- A red ornament on the belly of a toy robot.
- Datum: floor of its pocket in the white trunk, at the middle.
- Pocket: six-sided, 13.5 mm wide between two side points of 90°, 5.8 mm high. The belly slopes, so it is about 1.9 mm deep at its upper edge and runs out to nothing at its lower edge.
- Behind the pocket: a 5 mm round well, 8.2 mm deep, then a 2.6 mm hole to the screw's seat 10.4 mm below the floor.
- Screw: 2.3 × 8 mm, thread-forming, with a 1.84 mm tapered tip, driven from inside the trunk.
- A child may get a fingernail behind it: it must stay on under a 70 N pull, and have no sharp edge.
- 150,000 a year.

The colour differs from the trunk's, so this is a moulded piece of its own in red ABS, which needs no paint. The body is a six-sided plate 13.2 × 5.6 mm, 0.1 mm smaller all round than its pocket. It is 2.4 mm high, and the last 0.8 mm slopes in to blunt the edge.

A screw from behind leaves the face clean. The plate is too thin to hold one, so a 4.8 mm boss reaches 8.2 mm down the well. The screw enters it by 5.8 mm, about 4 mm of that with full thread. A fingernail lifts one edge, and the plate tips on the opposite one, twice as far away as the screw; so 70 N at the edge puts 140 N on the screw. The plastic is then sheared at 140 / (π × 2.3 × 4) = 4.8 MPa, still far below what ABS bears.

The pilot hole stops at the back of the plate, so nothing breaks through the face. Boss and hole have draft along one axis, and the gate sits on the plate's upper edge, the one that the pocket hides. The plate also fits upside down, which would show the gate, so it must be put in with the gate mark at the top.

CAD program (FreeCAD, mm):

```python
"""Belly insert."""

import math
import FreeCAD as App
import Part
from FreeCAD import Vector


def slope(degrees):
    return math.tan(math.radians(degrees))


def flipped(points):
    return tuple((-x, y) for x, y in points[::-1])


def symmetric(half):
    """A whole outline from its right half."""
    return (*half, *flipped(half))


RIB_DRAFT = 0.6
LEAD_IN = 0.3
GAUGE_DEEP = 4.5  # where a drafted hole has its size
PILOT_D = 1.8
WELL_D = 5.0
FIT = 0.1  # a side, where one moulding locates in another
PLATE_BOSS_Z = 18
BELLY_SEAT = 26.2
BELLY_TOP = 28.6
BELLY_INSERT = symmetric(((3.8, -2.8), (6.6, 0), (3.8, 2.8)))


def inset(points, by):
    """The outline with every side moved inward."""
    corners = [Vector(x, y, 0) for x, y in points]
    moved = []
    for k, p in enumerate(corners):
        ways = (p - corners[k - 1]).normalize(), (corners[(k + 1) % len(corners)] - p).normalize()
        a, b = (Vector(-w.y, w.x, 0) for w in ways)
        q = p + (a + b) * (by / (1 + a.dot(b)))
        moved.append((q.x, q.y))
    return tuple(moved)


def rim(points, z):
    corners = [Vector(x, y, z) for x, y in points]
    return Part.makePolygon(corners + corners[:1])


def stack(*levels):
    """A faceted solid through levels of (outline, height)."""
    return Part.makeLoft([rim(points, z) for points, z in levels], True, True)


def turned(profile):
    """A profile of (radius, z), revolved about an upright axis."""
    corners = [Vector(r, 0, z) for r, z in profile]
    face = Part.Face(Part.makePolygon(corners + corners[:1]))
    return face.revolve(Vector(0, 0, 0), Vector(0, 0, 1), 360)


def tube(d, bore, base, top):
    """A boss whose free end lies at base. It thickens toward its root; its hole has draft and a lead-in."""
    high = top - base
    mouth, foot = (bore / 2 + (GAUGE_DEEP - z) * slope(RIB_DRAFT) for z in (LEAD_IN, high))
    return turned([
        (mouth + LEAD_IN, base),
        (d / 2, base),
        (d / 2 + high * slope(RIB_DRAFT), top),
        (foot, top),
        (mouth, base + LEAD_IN),
    ])


high = BELLY_TOP - BELLY_SEAT
plug = stack((BELLY_INSERT, 0), (inset(BELLY_INSERT, FIT), high - 0.8), (inset(BELLY_INSERT, 1), high))
boss = tube(WELL_D - 2 * FIT, PILOT_D, PLATE_BOSS_Z - BELLY_SEAT, 0)

result = plug.fuse(boss).removeSplitter()
Part.show(result)
```
